- Control and service panel beside a steriliser's door; mains wiring lies behind. 3,000 a year.
- Datum: x from the panel's centre line, z above the bench, y out from the steel front sheet.
- Room: x −64 to 63, z 38 to 465. The door sweeps to x −64 as it opens.
- Window, 2 mm thick, 118 wide: its face runs from z 460, y 19 to z 289, y 78, then upright to z 244 on the centre line. Its lower edge falls to the right at 15°, and so does the upper edge of the flap below. Display and key board behind it fill x ±48, z 298 to 412.
- Below, a flap's back lies at y 66. It turns 93° on an upright 3 mm rod at x 54, y 71. A 10 mm magnet at x −50, z 215 holds it with 8 N. A finger pulls its left edge at z 158, with the steriliser's door open: shut, the door stands out to y 88 and leaves a gap of only about 6 mm.
- Behind the flap: M12 drain couplings at x −24 and 16, z 110, and an M22 USB socket at x −4, z 160, with nuts behind the sheet.
- Sheet holes for 4.2 mm screws: x ±48, z 438.
- Wiped with ethanol.

The panel has to hold a bent window, a hinge and a deep recess, which one moulding gives in a single piece. PC-ABS V0 suits a cover over mains wiring; ethanol wiping is still to be tested. Walls are 3 mm, with 1° of draft.

The upper face lies 2 mm back, so the window sits flush. The opening behind it is about 100 mm wide: display and keys pass through, and 8 to 10 mm remains on each side for bonding.

Behind the flap a well of 80 × 104 mm goes back to the front sheet. The nuts of couplings and socket clamp its floor to the sheet and so hold the lower half. Only two screw bosses are needed, at the top.

The flap's seat is at y = 62. At its left edge a scoop goes 14 mm deeper for the finger.

The hinge rod is held by straps in front and saddles behind, at different heights. Both form in the mould's opening direction, so the hinge needs no side cores. A shallow round seat locates the magnet.

CAD program (build123d, mm):

```python
"""Fascia. Here the panel's centre line is x = 238, and y runs inward from the front sheet, so the panel lies at minus y; z is above the bench."""

from math import radians, tan
from build123d import *

RIGHT = 301
BOTTOM = 38
INSERT_L = 6
WALL, DRAFT = 3, 1
BROW = (-19, 460)
FRONT_Y = -78
SLANT = 19
KNEE_R = 60
KNEE = (FRONT_Y, BROW[1] - (BROW[0] - FRONT_Y) / tan(radians(SLANT)))
CHIN_Z, CHIN_ANGLE = 66, 37
FASCIA_X = (176, 300)
WINDOW_T = 2
PANEL_X = sum(FASCIA_X) / 2
SPLIT_Z = 242
SPLIT_ANGLE = 15
FLAP_SEAT_Y = -62
FLAP_AXIS = Vector(292, -71)
ROD_D = 3
KNUCKLES_Z = (85, 197)
KNUCKLE_H = 36
KNUCKLE_W = 8.4
SADDLES_Z = (KNUCKLES_Z[0] + KNUCKLE_H / 2 + 3.5, KNUCKLES_Z[1] - KNUCKLE_H / 2 - 3.5)
CATCH = (188, 215)
MAGNET_D = 10
WELL, WELL_SIZE = (234, 135), (80, 104)
SCOOP_Y, SCOOP_Z, SCOOP_H = -48, 158, 36  # finger room behind the flap's free edge
USB_Z, USB_D = 160, 22
DRAINS = [(WELL[0] + x, 110) for x in (-20, 20)]
FASCIA_SCREWS = [(PANEL_X + x, 438) for x in (-48, 48)]
FORE = (0, -1, 0)
EAST = (1, 0, 0)
ON = (Align.CENTER, Align.CENTER, Align.MIN)
CUT = Mode.SUBTRACT


def seat(point, way, x_dir=None):
    """The place of a piece whose z points along way."""
    return Plane(point, x_dir=x_dir, z_dir=way).location


def facing(x, y, z):
    """An upright place whose z points to the user."""
    return seat((x, y, z), FORE, EAST)


DRAINS_AT = [facing(x, -WALL, z) for x, z in DRAINS]
USB_AT = facing(WELL[0], -WALL, USB_Z)


def rod(d, start, end, mode=Mode.ADD):
    """A round along z."""
    with Locations((0, 0, (start + end) / 2)):
        Cylinder(d / 2, abs(end - start), mode=mode)


def drill(place, seats, d, depth=5):
    """Holes in the piece that stands at place, under each of the seats."""
    with Locations(*[place.inverse() * s for s in seats]):
        rod(d, -depth, depth, CUT)


def front_block(xs, back, inset, face, front=FRONT_Y):
    """The solid of a front moulding, its sides set in by inset and its face by face."""
    with BuildPart() as block:
        with BuildSketch(Plane.XZ.offset(-back)):
            with Locations((sum(xs) / 2, (BOTTOM + BROW[1]) / 2)):
                Rectangle(xs[1] - xs[0] - 2 * inset, BROW[1] - BOTTOM - 2 * inset)
        extrude(amount=-front + 5, taper=DRAFT)
        with BuildSketch(Plane.YZ) as side:
            knee = Vector(front, KNEE[1])
            Polygon(knee, (front, CHIN_Z), (20, CHIN_Z - (20 - front) * tan(radians(CHIN_ANGLE))), Vector(BROW) * 2 - knee, align=None)
            fillet(side.vertices().sort_by_distance(knee)[0], KNEE_R)
            if face:
                offset(amount=-face)
        extrude(amount=RIGHT + 10, both=True, mode=Mode.INTERSECT)
    return block.part


def posts(form, places, y, d):
    """Drafted bosses from the plane y forward to the wall of a form."""
    with BuildPart() as bosses:
        with Locations(*[facing(x, y, z) for x, z in places]):
            Cone(d / 2, d / 2 + 0.8, 80, align=ON)
        add(form, mode=Mode.INTERSECT)
    return bosses.part


def pilots(form, places, y, d):
    """The cored holes of such bosses: a straight seat, then draft."""
    with BuildPart() as pins:
        with Locations(*[facing(x, y - INSERT_L, z) for x, z in places]):
            rod(d, -INSERT_L, 0)
            Cone(d / 2, d / 2 - 0.6, 64, align=ON)
        add(form, mode=Mode.INTERSECT)
    return pins.part


def below_split(y, drop):
    """What lies under the slanted line between window and flap, on the plane y."""
    with BuildSketch(Plane.XZ.offset(-y)) as region:
        with Locations(Pos(PANEL_X, SPLIT_Z - drop) * Rot(0, 0, -SPLIT_ANGLE)):
            Rectangle(300, 300, align=(Align.CENTER, Align.MAX))
    return region.sketch


def fascia_form(inset=0):
    with BuildPart() as form:
        add(front_block(FASCIA_X, 0, inset, WINDOW_T + inset))
        extrude(below_split(FLAP_SEAT_Y + inset, -inset), 30, taper=-2, mode=CUT)
        with BuildSketch(Plane.XZ.offset(WALL - inset)):
            with Locations(WELL):
                RectangleRounded(WELL_SIZE[0] + 2 * inset, WELL_SIZE[1] + 2 * inset, 6 + inset)
        extrude(amount=-FRONT_Y, taper=-DRAFT, mode=CUT)  # the well for the drain couplings and the USB socket
        with BuildSketch(Plane.XZ.offset(-SCOOP_Y - inset)):
            with Locations((FASCIA_X[0], SCOOP_Z)):
                Rectangle(50, SCOOP_H + 2 * inset)
        extrude(amount=30, taper=-5, mode=CUT)
        if not inset:
            for z, saddle in zip(KNUCKLES_Z, SADDLES_Z):  # the flap's rod lies between a strap and a saddle
                with BuildSketch(Plane.XZ.offset(-FLAP_SEAT_Y)):
                    with Locations((FLAP_AXIS.X, z)):
                        Rectangle(KNUCKLE_W, KNUCKLE_H)
                strap = extrude(amount=FLAP_SEAT_Y - FLAP_AXIS.Y + 3.8, taper=2, mode=Mode.PRIVATE)
                add(strap.fillet(3.5, strap.edges().group_by(Axis.Y)[0].filter_by(Axis.Z)))
                with BuildSketch(Plane.XZ.offset(-FLAP_SEAT_Y)):
                    with Locations((FLAP_AXIS.X, saddle)):
                        Rectangle(KNUCKLE_W, 2.6)
                extrude(amount=FLAP_SEAT_Y - FLAP_AXIS.Y - ROD_D / 2 - 0.1, taper=2)
            with Locations(facing(CATCH[0], FLAP_SEAT_Y, CATCH[1])):
                rod(MAGNET_D + 0.1, -1, 0, CUT)
    return form.part


room = fascia_form(WALL)
with BuildPart() as fascia:
    add(fascia_form())
    add(room, mode=CUT)
    add(posts(fascia_form(WALL / 2), FASCIA_SCREWS, 0, 8.4))
    add(pilots(room, FASCIA_SCREWS, 0, 3.3), mode=CUT)
    with BuildSketch(Plane.XZ.offset(20)):
        with Locations((PANEL_X, 353)):
            RectangleRounded(104, 128, 4)
    extrude(amount=60, taper=3, mode=CUT)  # for display and key board
    drill(Pos(), DRAINS_AT, 12.5)
    drill(Pos(), [USB_AT], USB_D + 0.5)
    for z in KNUCKLES_Z:
        with BuildSketch(Plane.XY.offset(z)):
            with Locations(FLAP_AXIS):
                Circle(ROD_D / 2 + 0.1)
                Trapezoid(ROD_D + 0.2, 13, 91, align=(Align.CENTER, Align.MIN))
        extrude(amount=KNUCKLE_H / 2, both=True, mode=CUT)

result = fascia.part
```
